Cables enter a robot's base through a tunnel that is open on top for fitting them. This piece closes it, and also roofs a small box beside it that holds water couplings. Datum: the robot's turning axis, x to the rear.
- Tunnel opening: x = 310 to 604, y = ±113, in a milled face.
- M6 threads at x = 330, 465 and 600, y = ±123.
- The connector plate closes the tunnel's end and reaches x = 629; its top lies 1 mm lower.
- The box's walls stand at x = 484 and y = −222, also 1 mm lower.
- Spatter and drips must stay out; the tunnel need not be watertight.
- Someone will stand on it: 1 kN.
- 500 a year.

All its neighbours end at or just under one level, so a flat sheet does the job. It is cut by laser from mild steel and powder coated, with no bends and no tool to pay for.

One sheet covers both tunnel and box, in an L. It is 280 mm wide over the tunnel, and behind x = 478 it runs out to y = −232. So it overhangs the box's walls by 6 to 10 mm, and drips fall clear of them. At the rear it ends flush with the connector plate.

The sheet is 3 mm thick. Under a foot in the middle of the opening, taken as freely supported at its edges, it sees about 110 MPa and sinks some 1.4 mm. Six plain holes take the M6 screws, and the corners are rounded.

The model, in CadQuery:

```python
"""Base lid."""

import cadquery as cq

CLEARANCE = {3: 3.4, 4: 4.5, 5: 5.5, 6: 6.6, 8: 9, 10: 11, 12: 13.5, 16: 17.5}
TUNNEL_END = 624
TUNNEL_HALF = 135
BOX_FRONT = 486
BOX_SIDE = 222
PLATE = 3
SOCKET_PLATE = 5
LID_BOLTS = [(x, y) for x in (330, 465, 600) for y in (-123, 123)]

end, side = TUNNEL_END + SOCKET_PLATE, TUNNEL_HALF + 5

lid = (
    cq.Workplane("XY")
    .polyline([
        (275, -side),
        (BOX_FRONT - 8, -side),
        (BOX_FRONT - 8, -BOX_SIDE - 10),
        (end, -BOX_SIDE - 10),
        (end, side),
        (275, side),
    ])
    .close()
    .extrude(PLATE)
    .edges("|Z").edges(cq.selectors.NearestToPointSelector((BOX_FRONT - 8, -side, PLATE / 2)))
    .fillet(6)
    .edges("|Z").edges("<X or >X or <Y")
    .fillet(8)
)

# Screw holes
lid = (
    lid.faces(">Z").workplane(origin=(0, 0, PLATE))
    .pushPoints(LID_BOLTS)
    .hole(CLEARANCE[6])
)

result = lid
```
